Inside a transformer tank, upright channels stiffen the two long walls. Their feet would otherwise stand directly on a 12 mm steel floor. Design the piece that goes between feet and floor, one along each long wall.

Positions are from the middle of the floor's top.

- Carry four channels, each 80 mm wide, centred at x = ±190 and ±570. Their backs are at y = 392 and they reach outward to the wall. They will be cut to stand on this part.
- Each channel supports up to 380 mm of a wall 1143 mm high. At 0.55 bar its foot pushes outward with about 12 kN and tries to rock. The push reverses when the tank is filled under vacuum.
- Spread that load over the floor.
- Keep between the core's feet, which end at y = 310, and the wall, whose inner face is at y = 424 at floor level. The end walls are at x = ±892.
- It lies in mineral oil of up to 94 °C.
- Quantity: 400 a year.

Each foot brings 0.055 N/mm² x 380 x 1143 / 2 = 12 kN, and a rocking moment with it, through the thin edges of a channel. A 12 mm floor would take that on a small patch. One continuous bar under all four feet spreads it along the floor and links the feet to each other.

The bar is 15 mm thick, so there are 27 mm of steel under each foot instead of 12. It is 100 mm wide, from y = 315 to 415. That puts 77 mm of it inboard of the channels' backs, where it can resist the rocking, and still leaves 5 mm to the core's feet. On the other side about 9 mm remain to the wall. At 1720 mm long it stops 32 mm short of each end wall.

S235 flat bar has this section already, so sawing to length is the only shaping. It welds to floor and channels alike. With no holes and no handed features, the same piece serves both walls.

CAD program (build123d, mm):

```python
"""Floor sill. The origin is the middle of its underside, which lies on the floor at y = 365, or at y = -365 along the other wall."""

from build123d import *

SILL_L = 1720
SILL_W = 100
SILL_T = 15
CUT = Mode.SUBTRACT


def holes(d, points):
    """Round holes in the open sketch."""
    with Locations(*points):
        Circle(d / 2, mode=CUT)


def plate(length, width, thickness, radius=0, *drilled):
    """A plate or flat bar on z = 0; drilled: pairs of a diameter and its points."""
    with BuildPart() as part:
        with BuildSketch():
            if radius:
                RectangleRounded(length, width, radius)
            else:
                Rectangle(length, width)
            for d, points in drilled:
                holes(d, points)
        extrude(amount=thickness)
    return part.part


result = plate(SILL_L, SILL_W, SILL_T)
```
